- Frames the label above a pushbutton on the front of an IP65 enclosure. It lies flat on the door, under the button's bezel.
- Datum: the button's axis.
- Bezel: 29 mm flange on a 22.1 mm barrel. It is pulled down onto this part.
- Seal: an O-ring, 22 x 2 mm, lies round the barrel between flange and door. This part sets its squeeze, which should be a fifth, and must leave the rubber room to spread.
- Label: an ABS plate, 27 x 12 x 0.5 mm, glued in flush, fully visible above the bezel.
- Neighbour: a second button of the same kind, 60 mm to the side.
- Air from -20 to +40 °C, with water jets.
- Two per enclosure: 4,000 a year.

Besides holding the label, this plate acts as the stop for the button's seal. It is 1.6 mm thick, so when the bezel is pulled down the 2 mm O-ring is squeezed by a fifth and no further.

The ring lies in a 27 mm hole. Round the 22.1 mm barrel that leaves a room of 2.45 × 1.6 = 3.9 mm² for 3.1 mm² of rubber, about 80% full. The 29 mm flange still bears on a rim 1 mm wide.

The plate is 30.5 mm wide, round below the button and square above, and reaches 31 mm up from the axis. The label's pocket is 27.2 x 12.2 mm and 0.5 mm deep, with 1.1 mm left beneath it. It starts 2.9 mm above the bezel, so nothing hides the text.

ABS glues readily to the ABS label. Moulding makes the outline, hole and blind pocket in one shot, where sheet would need the pocket milled.

The part in CadQuery (millimetres):

```python
"""Legend holder."""

import cadquery as cq

SQUEEZED = 1.6
SEAL_ROOM = 27
HOLDER, HOLDER_TOP, LEGEND, LEGEND_Y = 30.5, 31, (27, 12, 0.5), 23.5

holder = (
    cq.Workplane("XY")
    .moveTo(-HOLDER / 2, 0)
    .threePointArc((0, -HOLDER / 2), (HOLDER / 2, 0))
    .lineTo(HOLDER / 2, HOLDER_TOP)
    .lineTo(-HOLDER / 2, HOLDER_TOP)
    .close()
    .moveTo(0, 0)
    .circle(SEAL_ROOM / 2)
    .extrude(SQUEEZED)
    .edges("|Z")
    .edges(">Y")
    .fillet(1)
)

legend = (
    cq.Workplane("XY", origin=(0, LEGEND_Y, SQUEEZED - LEGEND[2]))
    .rect(LEGEND[0] + 0.2, LEGEND[1] + 0.2)
    .extrude(LEGEND[2])
    .edges("|Z")
    .fillet(0.5)
)

result = holder.cut(legend)
```
